Inside the greased gear case of an underwater crawler, this part keeps a mitre gear and a 6004 bearing apart on a 20 mm axle and turns with them. The gap from the bearing's inner ring, about 27 mm across, to the gear's face is 46 mm, which leaves the axle 0.1 mm of end play between its bearings. The motor's shaft points at the axle 28 mm from the bearing and stops 16 mm short of the axle's axis. The teeth of the pinion on that shaft come to 15.4 mm from the axis. Inward thrust reaches 572 N: 425 N from a sideways landing and 147 N from water pressure. A leaking seal may let water in. Two go in each crawler, 24 a year.

Thrust passes from the gear through this piece into the bearing, so it is a plain sleeve, 46 mm long, with square ends. The length is held to +0/−0.1 mm, because a longer piece eats into the end play, and past 0.1 mm over it squeezes the bearings.

The outside is 26 mm. That bears on the inner ring without reaching past it, and leaves 3 mm to the end of the motor's shaft and 2.4 mm to the pinion's teeth. The bore is 20.2 mm, so it slides along the axle by hand.

Inside its chamfers, each end face has an area of π/4 × (25.2² − 21²) = 152 mm², and 572 N gives 3.8 MPa. Strength therefore does not choose the material. I take 316 bar because water may get in and rust would spoil the grease and the bearing. It is turned and parted off, and every edge has a 0.4 mm chamfer so that no burr holds the gear off its place.

CAD program (CadQuery, mm):

```python
"""Axle spacer. Its bearing end lies at z = 0.

The sizes that end in _Z are places along the axle, counted from a face of the frame 87 mm from the bearing's near side.
"""

import cadquery as cq

BEARING_D = 20
BEARING_W = 12
COLLAR_D = 26
REAR_BEARING_Z = -99
GEAR_MOUNT = 38
GEAR_TOE = 18
GEAR_BACK_Z = -21
MOTOR_Z = GEAR_BACK_Z - GEAR_MOUNT  # the motor's axis crosses the axle here


def sleeve(outer, inner, length, edge=0.4):
    return (
        cq.Workplane("XY")
        .circle(outer / 2)
        .circle(inner / 2)
        .extrude(length)
        .edges("%CIRCLE")
        .chamfer(edge)
    )


spacer = sleeve(COLLAR_D, BEARING_D + 0.2, MOTOR_Z + GEAR_TOE - REAR_BEARING_Z - BEARING_W)

result = spacer
```
